A hand-held control pendant hangs on the outside of each of a glue dispenser's two columns, where operators drop it in and pull it out all day without looking. The pendant's grip is 76 mm wide and 26 mm thick; above it the head widens to 106 mm, and these shoulders carry its weight, under 1 kg. A cable with a 17 mm boot leaves the lower end. The column face is 80 mm wide and has two M4 threads, 40 mm apart and 46 mm below the level of the shoulders. Make 600 a year, fit for knocks in transport.

An open cradle lets the pendant drop in from above and the cable follow from the front. I cut it from 1.5 mm DC01 steel, which can be bent back after a knock, and bend, tumble and powder coat it.

A band 26 mm high is folded into two side arms, 80 mm apart inside, so the 76 mm grip enters with 2 mm to spare each side. The 106 mm head rests on the arms' top edges. Lips of 16 mm turn inward and keep the pendant from falling forward; the 51 mm between them lets the boot through.

From back sheet to lips there is 29.5 mm. The 26 mm grip leaves 3.5 mm, enough for M4 button heads of 2.2 mm behind it.

A tongue 64 mm wide reaches below the arms, to 58 mm under the top edge, and carries the two screws where a key gets at them freely.

The part in FreeCAD (millimetres):

```python
"""Pendant holder. x counts outward from the column's face, y from its middle, and z from the bench: the pendant's shoulders rest at z = 528."""

import FreeCAD as App
import Part
from FreeCAD import Vector

SHEET = 1.5
HOLDER_TOP, HOLDER_BAND, HOLDER_HIGH, HOLDER_INSIDE, HOLDER_OUT, HOLDER_LIP = 528, 26, 58, 80, 32.5, 16
HOLDER_SCREWS = [(y, HOLDER_TOP - 46) for y in (-20, 20)]
CLEAR = {3: 3.4, 4: 4.5, 5: 5.5, 6: 6.6, 8: 9}
RIGHT = Vector(1, 0, 0)


def both(distance):
    """Two places that lie this far apart, about the middle."""
    return (-distance / 2, distance / 2)


def block(xs, ys, zs):
    return Part.makeBox(xs[1] - xs[0], ys[1] - ys[0], zs[1] - zs[0], Vector(xs[0], ys[0], zs[0]))


def rounded_block(xs, ys, zs, radius):
    """A block with its four upright edges rounded."""
    shape = block(xs, ys, zs)
    return shape.makeFillet(radius, [e for e in shape.Edges if e.BoundBox.ZLength > 1])


def make_pendant_holder():
    half, bend = HOLDER_INSIDE / 2 + SHEET, 2 * SHEET
    band = (HOLDER_TOP - HOLDER_BAND, HOLDER_TOP)

    # The band: a bent sheet, open at the front between its lips
    outside = rounded_block((0, HOLDER_OUT), (-half, half), band, bend)
    inside = rounded_block((SHEET, HOLDER_OUT - SHEET), both(HOLDER_INSIDE), band, bend - SHEET)
    opening = block((HOLDER_OUT / 2, HOLDER_OUT + 1), (HOLDER_LIP - half, half - HOLDER_LIP),
                    (band[0] - 1, band[1] + 1))
    piece = outside.cut(inside).cut(opening)

    # The back plate, with its screw holes
    plate = block((0, SHEET), both(HOLDER_INSIDE - 16), (HOLDER_TOP - HOLDER_HIGH, HOLDER_TOP))
    piece = piece.fuse(plate).removeSplitter()
    for y, z in HOLDER_SCREWS:
        piece = piece.cut(Part.makeCylinder(CLEAR[4] / 2, SHEET + 2, Vector(-1, y, z), RIGHT))
    return piece


result = make_pendant_holder()
Part.show(result)
```
